- Spur pinion that drives the lower of two ring gears in a robot's steered wheel module, from a motor above.
- Datum: the pinion's own axis; z = 0 at the lower bearing's underside.
- Mating gear: 48 teeth, module 1.5, 20°, profile shift -0.2, at z -0.2 to 7.4; centre distance 46.8, ratio 24:7.
- Bearing below: 6.35 x 9.525 x 3.175, on a pin that may stand 0.45 off the motor's axis.
- Drive from above: a brass hexagon hub, 11 across flats, at z 22.4 to 28.8. The 4 mm shaft pokes out 1 mm below it.
- Plate above: underside at z 29.2.
- Room round the axis: 10.95 at z 8.2 to 12 (the turning pod's rim), 9.4 at z 12 to 16.4 (its flange), 9.0 at z 12.6 to 21 (housing), 9.6 at z 21 to 28.6 (upper ring).
- Peak torque 0.34 N m, both ways; greased teeth, a warm motor above.
- 40 a year.

The ratio gives 14 teeth. So few would be undercut at 20°, and a profile shift of +0.4 avoids that and meets the 46.8 mm centre distance. The teeth are 7.6 mm wide. At peak they carry 0.34 / 0.0105 = 32 N, about 9 MPa at the root.

Full-height teeth would run into the flange, so above them the body narrows to a neck of 16.4 mm. That clears the flange by 1.2 and the housing by 0.8.

The bearing seat lies inside the teeth, close under the tooth force, and so takes about nine tenths of it off the motor shaft. It is reamed to 9.5 mm for a press fit. At the top, the hexagon pocket is 11.25 across flats: it passes torque but lets the pinion lean when the pin is off line. Reliefs in its flats clear a set screw, and a recess below takes the shaft's end.

It is printed solid in ASA, which stands the motor's warmth better than PETG. The teeth lie flat on the bed, so tooth bending runs along the layers.

The model, in build123d:

```python
"""Bottom pinion. Reaches past the pod's rim to the lower ring. It stands on a steady bearing and floats on its hub, so the pin under it may stand 0.45 off the motor's axis"""

from math import acos, cos, pi, radians, sin, tan
from build123d import *

UP = (Align.CENTER, Align.CENTER, Align.MIN)
DOWN = (Align.CENTER, Align.CENTER, Align.MAX)
EDGE, LAYER = 0.4, 0.2  # edge break and layer height of the prints
AXLE_Z = 25
SHOULDER = 0.3
R168_W = 3.175
R168_SEAT = 9.5
PRESSURE_ANGLE, BACKLASH = 20, 0.12  # backlash: taken off each tooth
PINION_TEETH = 14
SPUR_M = 1.5
PINION_SHIFT = 0.4
RING_OUT = 14.4
HOUSING_Z = 23.4
HOUSING_H = 8.4
ARC_Z = HOUSING_Z + HOUSING_H
ARC_H = 9.4
PLATE_Z = ARC_Z + ARC_H
SHAFT_D = 4
MOTOR_PAD_T = 1.2
PINION_TOP = PLATE_Z - MOTOR_PAD_T - 0.4
BOTTOM_PINION_Z = AXLE_Z - RING_OUT + 0.2
PINION_W, PINION_NECK_D = 7.6, 16.4
HEX_AF = 11
HEX_H = 6.4
HEX_CHAMFER = 0.3
HEX_PLAY = 0.25
HEX_FLOAT = 0.2
HEX_RELIEF = (0.8, 3.4)


def turned(profile):
    """A solid of revolution about Z, from (radius, height) corners."""
    with BuildPart() as body:
        with BuildSketch(Plane.XZ):
            Polygon(*profile, align=None)
        revolve(axis=Axis.Z)
    return body.part


def flank(module, teeth, shift, addendum=1, dedendum=1.25):
    """An involute flank from root to tip, as (radius, half the tooth's angle)."""
    alpha, pitch_r = radians(PRESSURE_ANGLE), module * teeth / 2
    base_r, root_r, tip_r = pitch_r * cos(alpha), pitch_r + module * (shift - dedendum), pitch_r + module * (shift + addendum)
    at_base = (pi / 2 + 2 * shift * tan(alpha) - BACKLASH / module) / teeth + tan(alpha) - alpha
    start = max(base_r, root_r)
    radii = [start + (tip_r - start) * k for k in (0, 0.15, 0.4, 0.7, 1)]
    points = [(r, at_base - tan(acos(base_r / r)) + acos(base_r / r)) for r in radii]
    return root_r, points


def spur_outline(teeth, shift):
    """A spur gear with one tooth on +x."""
    root_r, points = flank(SPUR_M, teeth, shift)
    step, spot = 2 * pi / teeth, lambda r, angle: (r * cos(angle), r * sin(angle))
    (foot_r, foot), (tip_r, tip) = points[0], points[-1]
    with BuildSketch() as outline:
        with BuildLine():
            for middle in (k * step for k in range(teeth)):
                for side in (1, -1):
                    Spline([spot(r, middle + side * half) for r, half in points])
                    if foot_r > root_r:
                        Line(spot(root_r, middle + side * foot), spot(foot_r, middle + side * foot))
                ThreePointArc(spot(tip_r, middle - tip), spot(tip_r, middle), spot(tip_r, middle + tip))
                ThreePointArc(spot(root_r, middle + foot), spot(root_r, middle + step / 2), spot(root_r, middle + step - foot))
        make_face()
    return outline.sketch


def hub_pocket(top, across, depth):
    """The room for a pinion hub: it bears beside the corners, and each flat is relieved for the set screw's end."""
    with BuildPart() as room:
        with BuildSketch(Plane.XY.offset(top)):
            RegularPolygon(across / 2, 6, major_radius=False, rotation=30)
            with PolarLocations(across / 2, 6):
                Rectangle(*HEX_RELIEF)
        extrude(amount=-depth)
        for z, flare in ((top - EDGE, 0), (top, HEX_CHAMFER)):  # lead-in
            with BuildSketch(Plane.XY.offset(z)):
                RegularPolygon(across / 2 + flare, 6, major_radius=False, rotation=30)
        loft(ruled=True)
        with Locations((0, 0, top - depth)):  # for the shaft's end
            Cylinder(SHAFT_D / 2 + 0.5, 2, align=DOWN)
    return room.part


def pinion_outline():
    """A tooth gap lies on +x."""
    return spur_outline(PINION_TEETH, PINION_SHIFT).rotate(Axis.Z, 180 / PINION_TEETH)


height = PINION_TOP - BOTTOM_PINION_Z
with BuildPart() as pinion:
    extrude(pinion_outline(), PINION_W, dir=(0, 0, 1))
    Cylinder(PINION_NECK_D / 2, height, align=UP)
    chamfer(pinion.edges().group_by(Axis.Z)[-1], LAYER)
    add(hub_pocket(height, HEX_AF + HEX_PLAY, HEX_H + HEX_FLOAT), mode=Mode.SUBTRACT)
    seat, relief = R168_SEAT / 2, R168_SEAT / 2 - SHOULDER
    add(turned([(0, 0), (seat + 0.3, 0), (seat, 0.3), (seat, R168_W), (relief, R168_W), (relief, R168_W + EDGE), (0, R168_W + EDGE + relief)]), mode=Mode.SUBTRACT)

result = pinion.part
```
